- Job: the fixed journal on which a vehicle's steering lever turns, about an upright axis.
- Below it is the flat top of a 30 mm aluminium post with an M10 thread. Above it is a 30 x 2.5 mm washer under the M10 screw's head. The screw clamps everything tight; the lever must still turn freely.
- The lever's assembly is 29.6 mm high, including a plastic bush flange, 26 mm across, at each end. The bushes' bore is 18.1 mm.
- Load: 2.5 kN sideways, about 25 mm above the underside of the lever's assembly.
- Rain and road dirt reach it, and the bushes run dry.
- Quantity: 100 a year.

The screw must clamp something other than the lever, so the sleeve is longer than the lever's assembly: 30 mm above its flange against 29.6. That leaves 0.4 mm of end play however hard the screw is tightened.

The journal is 17.98 mm in diameter, which gives 0.12 mm of play in the bushes. Its 10.2 mm bore passes the M10 screw.

A flange at the foot, 26 mm across and 3 mm thick, matches the lower bush's flange. The plastic then turns on a smooth steel face and not on the aluminium post.

Just above the flange, 2.5 kN at 25 mm bends the sleeve with 63 N m. That's about 122 MPa, without counting the screw inside.

It's turned and drilled from 304 bar, then parted off and faced. Stainless keeps the running surface free of rust without a coating that dry bushes would wear. The outer edges at both ends have 0.3 mm chamfers.

The model, in FreeCAD:

```python
"""Crank sleeve."""

import FreeCAD as App
import Part
from FreeCAD import Vector

PIVOT_D = 18
CRANK_FLANGE = (26, 3)

inside, outside, length = 10.2, PIVOT_D - 0.02, 33
flange_d, flange_t = CRANK_FLANGE
chamfer = 0.3

flange = Part.makeCylinder(flange_d / 2, flange_t)
sleeve = Part.makeCylinder(outside / 2, length - flange_t, Vector(0, 0, flange_t))
bore = Part.makeCylinder(inside / 2, length + 2, Vector(0, 0, -1))
part = flange.fuse(sleeve).cut(bore).removeSplitter()

# outer rims at the two ends
rims = [(flange_d / 2, 0), (outside / 2, length)]
edges = [e for e in part.Edges if isinstance(e.Curve, Part.Circle)
         and any(abs(e.Curve.Radius - r) < 1e-4 and abs(e.Curve.Center.z - z) < 1e-4 for r, z in rims)]
part = part.makeChamfer(chamfer, edges)

result = part
Part.show(result)
```
